At the foot of a helium filter cartridge, this part closes the shell for good and seats the spring that packs the charcoal. The datum is the centre of the shell's inner shoulder, Z outwards.

- Shell: aluminium 6061, bored 118 mm from the shoulder to its end at Z 18, wall 4 mm.
- Spring: 50 mm outside, 42 mm inside, pressing on Z 0 with 147 N. It must stay centred.
- Inlet tube: ends at Y −47.5, Z −12. Gas turns there and drops its oil, so keep the space open.
- Mounting tab: 1.5 mm sheet on Z 18, held by two M5 × 10 screws at X −32, Y ±20. It bears 150 N along X.

Helium acts at 25 bar, and at 36 bar in the proof test, without lasting deformation. The charge must stay in for a year at 5 to 70 °C. We build 1,000 a year, and qualified pressure welders are scarce.

A cover that is never opened needs no bolts or O-ring, so this one is held by a single round weld. It is turned from 6061-T6 bar, the shell's own alloy.

At 18 mm thick, as a simply supported disc, it sees 1.24 × 2.5 × 59² / 18² = 33 MPa at its middle. The proof test raises that to 48 MPa, against a yield of roughly 100 MPa for welded 6061.

The 8 mm bevel is twice as deep as the shell's wall is thick and, filled flush, gives a weld throat of 8 mm. The end load of 2.5 × 10,900 = 27,000 N puts 27,000 / (π × 118 × 8) = 9.1 MPa on it.

A 41 mm boss, 4 mm high, centres the spring with 0.5 mm a side, and its chamfer leads the coil on. The tab's holes are blind: 5.5 mm of metal remains under them, so the screws open no leak path.

CAD program (FreeCAD, mm):

```python
"""Bottom closure."""

import FreeCAD as App
import Part
from FreeCAD import Vector

CLOSURE_D, CLOSURE_T, WELD_BEVEL = 117.8, 18, 8  # the weld is twice as deep as the wall is thick
BOSS_D, BOSS_H, BOSS_LEAD = 41, 4, 2  # centres the bed spring
TAB_SCREW_X = 32
TAB_SCREW_Y = 20
TAB_THREAD, TAB_THREAD_L, TAB_DRILL, TAB_DRILL_L = 5, 10, 4.2, 12.5
TAB_SCREWS = [(-TAB_SCREW_X, y) for y in (-TAB_SCREW_Y, TAB_SCREW_Y)]

closure = Part.makeCylinder(CLOSURE_D / 2, CLOSURE_T)
top_edges = [e for e in closure.Edges if e.CenterOfMass.z > CLOSURE_T - 0.01]
closure = closure.makeChamfer(WELD_BEVEL, top_edges)

boss = Part.makeCylinder(BOSS_D / 2, BOSS_H, Vector(0, 0, -BOSS_H))
bottom_edges = [e for e in boss.Edges if e.CenterOfMass.z < -BOSS_H + 0.01]
boss = boss.makeChamfer(BOSS_LEAD, bottom_edges)

part = closure.fuse(boss).removeSplitter()

for x, y in TAB_SCREWS:
    top = Vector(x, y, CLOSURE_T)
    part = part.cut(Part.makeCylinder(TAB_THREAD / 2, TAB_THREAD_L, top, Vector(0, 0, -1)))
    part = part.cut(Part.makeCylinder(TAB_DRILL / 2, TAB_DRILL_L, top, Vector(0, 0, -1)))

result = part
Part.show(result)
```
